The sliding seal of a piston pipette is a 9 x 1.5 mm EPDM O-ring in silicone grease, and this part passes a spring's force to it so that it stays tight as it wears. Taking the floor under the O-ring as datum, the ring lies in a recess 11.9 mm wide up to 2.8 mm, which then opens to 13.6 mm; the spring, 13 mm outside and 11.2 mm inside, must be seated at 4.6 mm, where it presses with 9 N; and a 9.24 mm piston slides 17 mm through the middle and must not be scratched. It stays in the lower section when that is sterilised in steam at 121 °C for 20 minutes, and 100,000 are required a year.

A flat washer would press the O-ring straight down onto the floor. This bush has a nose that slopes at 30°, lower at its outer edge, so the spring also wedges the ring inward onto the piston. Without friction, 9 N down gives 9 x tan 30° = 5 N inward, spread round the ring.

The nose is 11.7 mm across and so guided by the recess with 0.1 mm a side. The bore is 9.44 mm, also 0.1 mm a side, round the piston.

The flange is 13.2 mm wide and 1.5 mm thick, and carries the spring. Its underside stays 0.3 mm above the step, so all the force reaches the O-ring and the bush can follow as the ring wears. An 11 mm spigot centres the spring.

I mould it in polypropylene, which is soft against the piston and melts well above 121 °C. Its shape after repeated steam cycles is to be tested.

The model, in OpenSCAD:

```openscad
// Seal bush. Its flange stands clear of the recess's step; its sloping nose rests on the O-ring and wedges it inward as it wears.
// z = 0 is the flange's underside, 3.1 mm above the floor under the O-ring.
// GLAND_Z (that floor) and BUSH_Z (the flange's underside) are heights in the whole pipette.

$fn = 96;

DRAFT = 0.6;
LEAN = tan(DRAFT);
PLAY = 0.2;
PISTON_D = 9.24;
ORING_ID = 9;
ORING_CORD = 1.5;
GLAND_Z = 8.7;
GLAND_D = 11.9;
BUSH_Z = 11.8;
BUSH_D = 13.2;
BUSH_T = 1.5;
NOSE_ANGLE = 30;
SPIGOT_D = 11;
SPIGOT_H = 2;
ORING_Z = GLAND_Z + ORING_CORD / 2;

bore = (PISTON_D + PLAY) / 2;
nose = (GLAND_D - PLAY) / 2;
top = BUSH_T + SPIGOT_H;
over_ring = ORING_Z + ORING_CORD / 2 / cos(NOSE_ANGLE) - BUSH_Z;

function nose_z(r) = over_ring + ((ORING_ID + ORING_CORD) / 2 - r) * tan(NOSE_ANGLE);

inner = nose_z(bore);
outer = nose_z(nose);

module bush() {
    rotate_extrude()
        polygon([
            [bore, inner],
            [nose, outer],
            [nose - outer * LEAN, 0],
            [BUSH_D / 2 - BUSH_T * LEAN, 0],
            [BUSH_D / 2, BUSH_T],
            [SPIGOT_D / 2, BUSH_T],
            [SPIGOT_D / 2 - SPIGOT_H * LEAN, top],
            [bore + (top - inner) * LEAN, top]
        ]);
}

bush();
```
